Two small buttons on a toy robot's domed head, for power and repeat, each pass a finger's press to a switch below. We need 200,000 a year, all alike. Heights are in mm from the top of the switch's plunger at rest, on the button's axis.

- Switch: plunger 3.5 across, travel 0.25, force 1.6 N. Its body, 6 x 6, ends at -1.5.
- The head has a guide bore whose lower end is at +1.6. It is 9.0 across there and 8.9 near the top.
- The head's outer face crosses the axis at +7.7. It is a sphere of 63.1 radius and slopes there by 22°, down and away from the head's own axis, which is 23.8 off.
- On the side toward that axis the bore has a notch 1.6 wide, up to +4.1 and out to 6.7 from the button's axis.
- The button is put in from below, can't fall out, and must never hold the switch down, whatever the tolerances.

Because the head slopes by 22° here, a button that could turn in its bore would stand out crooked. I give it a key 1.2 mm wide that runs in the notch, and a top that follows the head's sphere, 0.6 mm proud so that a finger finds it.

It is an ABS moulding, 8.4 mm across near the top, so it slides freely in the bore. A flange of 11.3 mm keeps it from coming out. The flange's top lies 0.4 mm below the bore's end when the button rests on the switch; that float takes up the tolerances, so the head never presses the switch.

Inside, the button is hollow, with side walls of about 1.2 mm and a top of 1.6 mm. A central stem of 2 mm presses the plunger. It ends level with the flange's underside, 1.5 mm clear of the switch's body. Where it joins the top it is 2.1 mm thick, more than the top itself, so as drawn it will leave a sink mark in the visible face. Before the mould is made, the stem must become a cross of two ribs, 3 mm across and 0.9 mm thick where they join the top. The mould parts under the flange and needs no slide.

The part in build123d (millimetres):

```python
"""Small button. Its origin lies on its axis, level with the flange's top, 1.2 above the switch's plunger at rest. The dome's axis lies toward -X."""

import functools
import math
from build123d import *

DRAFT = 1  # degrees, on faces that show
RIB_DRAFT = 0.6  # degrees, on ribs, posts and bores
RIB = 1.4
BODY_R = 55
SEAM_Z = 53
FLOOR_Z = 0.8  # the body's underside
DOME_ARCS = [(240, 6.5), (43, 51.5)]  # radius and turn from the seam upward; the crown closes them
BOWL_ARCS = [(600, 2.5), (42, 24)]  # from the seam downward; the heel closes them
BUTTON_Y, BUTTON_PROUD = -4, 0.6
SMALL_KEY_D, SMALL_KEY_X = 8.5, 23.5
KEY_WALL = 1.2
KEY_FLANGE = 1.2
KEY_STEM_D = 2.4
SMALL_KEY_Z = 109.2
SWITCH_H = 5
BOARD_T = 1.6
KEYS_Z = 101.4
SWITCH_TOP = KEYS_Z + BOARD_T + SWITCH_H
SMALL_KEY_R = math.hypot(SMALL_KEY_X, BUTTON_Y)
ON_FLOOR = (Align.CENTER, Align.CENTER, Align.MIN)


def lean(height, angle=RIB_DRAFT):
    """What a drafted face gains over that height."""
    return abs(height) * math.tan(math.radians(angle))


def polar(radius, angle, centre=(0, 0)):
    return centre[0] + radius * math.cos(math.radians(angle)), centre[1] + radius * math.sin(math.radians(angle))


def round_post(places, root, tip, d, draft=RIB_DRAFT, mode=Mode.ADD, plane=Plane.XY):
    """Round posts or holes along the plane's normal, d across at the tip and wider at the root."""
    way = math.copysign(1, tip - root)
    with Locations(*[Plane(plane.from_local_coords((x, y, root)), plane.x_dir, plane.z_dir * way) for x, y in places]):
        if draft:
            Cone(d / 2 + lean(tip - root, draft), d / 2, abs(tip - root), align=ON_FLOOR, mode=mode)
        else:
            Cylinder(d / 2, abs(tip - root), align=ON_FLOOR, mode=mode)


def block(centre, size, root, tip, turn=0, corner=0, draft=RIB_DRAFT, mode=Mode.ADD, plane=Plane.XY):
    """A rib, pad or pocket along the plane's normal, of that size at the tip and larger at the root."""
    gain, way = lean(tip - root, draft), math.copysign(1, tip - root)
    base = Plane(plane.from_local_coords((*centre, root)), plane.x_dir, plane.z_dir * way)
    with BuildPart(mode=Mode.PRIVATE) as pad:
        with BuildSketch():
            Rectangle(size[0] + 2 * gain, size[1] + 2 * gain, rotation=way * turn)
        extrude(amount=abs(tip - root), taper=draft)
        if corner:
            fillet([edge for edge in pad.edges() if abs(edge.tangent_at().Z) > 0.9], corner)
    add(base * pad.part, mode=mode)


@functools.cache
def skin(side, inset=0, past=0):
    """The body above (1) or below (-1) the seam as a solid, inset from its outer face, and carried on straight for "past" beyond the seam."""
    r, z, angle, arcs = BODY_R, SEAM_Z, DRAFT, []
    for radius, turn in [*(DOME_ARCS if side > 0 else BOWL_ARCS), (None, None)]:
        cos, sin = math.cos(math.radians(angle)), math.sin(math.radians(angle))
        radius = radius or (r / cos if side > 0 else (z - FLOOR_Z) / (1 - sin))
        centre, end = (r - radius * cos, z - side * radius * sin), angle + turn if turn else 90
        start = angle if arcs else math.degrees(math.asin(radius * sin / (radius - inset)))
        arcs.append([polar(radius - inset, side * a, centre) for a in (start, (start + end) / 2, end)])
        (r, z), angle = polar(radius, side * end, centre), end
    rim, pole = arcs[0][0], arcs[-1][-1]
    with BuildPart() as body:
        with BuildSketch(Plane.XZ):
            with BuildLine():
                for points in arcs:
                    ThreePointArc(*points)
                Polyline(pole, *([(0, pole[1])] if side < 0 else []), (0, SEAM_Z - side * past), *([(rim[0], SEAM_Z - side * past)] if past else []), rim)
            make_face()
        revolve(axis=Axis.Z)
    return body.part


down = Pos(-SMALL_KEY_R, 0, -SMALL_KEY_Z) * Rot(0, 0, 90)
with BuildPart() as button:
    round_post([(0, 0)], 0, 10, SMALL_KEY_D - 0.2)
    add(down * skin(1, -BUTTON_PROUD), mode=Mode.INTERSECT)
    fillet(button.faces().sort_by(Axis.Z)[-1].edges(), 0.5)
    round_post([(0, 0)], -KEY_FLANGE, 0, SMALL_KEY_D + 2 * RIB, 0)
    block((-SMALL_KEY_D / 2 - 0.4, 0), (1.6, KEY_WALL), 0, 2)  # key
    with BuildPart(mode=Mode.SUBTRACT):  # hollow, with a stem that presses the switch
        round_post([(0, 0)], -KEY_FLANGE, 10, SMALL_KEY_D - 2 * KEY_WALL - 0.3)
        add(down * skin(1, 1), mode=Mode.INTERSECT)
    round_post([(0, 0)], 6, SWITCH_TOP - SMALL_KEY_Z, KEY_STEM_D - 0.4)

result = button.part
```
